The tilting camera ball of a drone gimbal turns on this part, which is fixed to a side plate. All heights in mm from the plate's inner face.

- The plate is 2 thick with a 12.8 hole on the axis. Countersunk M2 x 4 screws at (±8, ±10.2) come through it and reach 2.1 past its inner face.
- Motor windings, which do not turn with this part, begin at 3.5.
- A magnet shell with a 32.8 bore must sit tight round the part from 0 to 2.5.
- Two bearings, 12 bore and 4 wide, start at 2.9 and 12.7. Only their inner rings, 13.8 outside, may be touched.
- A separate spacer, 12.1 bore, stands between the inner rings from 6.9 to 12.7.
- An M12 x 0.5 nut, 1.5 high, clamps them from 16.7.
- Worst load: 50 N sideways at the far end of the ball, 78 from the plate, if the bearing on that side gives no help.
- Every gram counts. 800 a year.

A joint between shaft and flange would have to carry the whole bending moment, so I turn both from one bar of 7075. The alloy also gives strong threads where they are short: M2 in a 2.5 mm flange, and a fine thread on a thin tube.

The flange is 32.89 mm across, 0.09 mm over the magnet shell's bore, for a press fit. At 2.5 mm thick it hides the screw ends and stays 1 mm from the windings. A pilot, 12.75 mm across and 0.8 mm long, centres it in the plate.

Above the flange a 13.2 mm shoulder touches only the inner ring. The journal is 11.99 mm, and its last 2 mm are threaded M12 x 0.5, up to 18.2 mm.

A 9.8 mm bore saves about 4 g. The 1.1 mm wall left has a section modulus of 94 mm³. At the shoulder, 50 N x 75 mm gives 40 MPa, so the bore costs no strength that matters.

CAD program (CadQuery, mm):

```python
"""Pitch shaft."""

import cadquery as cq

SLIP = 0.05
FLANGE_PRESS = 0.09
EDGE, LEAD_IN = 0.2, 0.3
CAN_HOLES = [(sx * 8, sy * 10.2) for sx, sy in ((1, 1), (-1, 1), (-1, -1), (1, -1))]
BEARING_BORE_R = 6
BEARING_W = 4
INNER_SHOULDER_R = 6.6
LOWER_BEARING_Z, UPPER_BEARING_Z = 2.9, 12.7
NUT_Z = UPPER_BEARING_Z + BEARING_W
NUT_H = 1.5
SHAFT_END = NUT_Z + NUT_H
SHAFT_FLANGE_R, SHAFT_FLANGE_T, SHAFT_BORE_R = 16.4, 2.5, 4.9
PILOT_R = 6.4
PILOT_H = 0.8
JOURNAL_R, PRESSED_R = BEARING_BORE_R - 0.005, SHAFT_FLANGE_R + FLANGE_PRESS / 2
SHAFT = [(SHAFT_BORE_R, -PILOT_H), (PILOT_R - SLIP / 2, -PILOT_H), (PILOT_R - SLIP / 2, 0), (PRESSED_R, 0), (PRESSED_R, SHAFT_FLANGE_T),
         (INNER_SHOULDER_R, SHAFT_FLANGE_T), (INNER_SHOULDER_R, LOWER_BEARING_Z), (JOURNAL_R, LOWER_BEARING_Z), (JOURNAL_R, SHAFT_END), (SHAFT_BORE_R, SHAFT_END)]

shaft = cq.Workplane("XZ").polyline(SHAFT).close().revolve(360, (0, 0), (0, 1))
shaft = shaft.faces("<Z or >Z").edges("%CIRCLE").chamfer(LEAD_IN)
shaft = shaft.edges("%CIRCLE").edges(cq.selectors.RadiusNthSelector(-1)).edges(">Z").chamfer(EDGE)

holes = cq.Workplane("XY").pushPoints(CAN_HOLES).circle(1).extrude(SHAFT_FLANGE_T)

result = shaft.cut(holes)
```
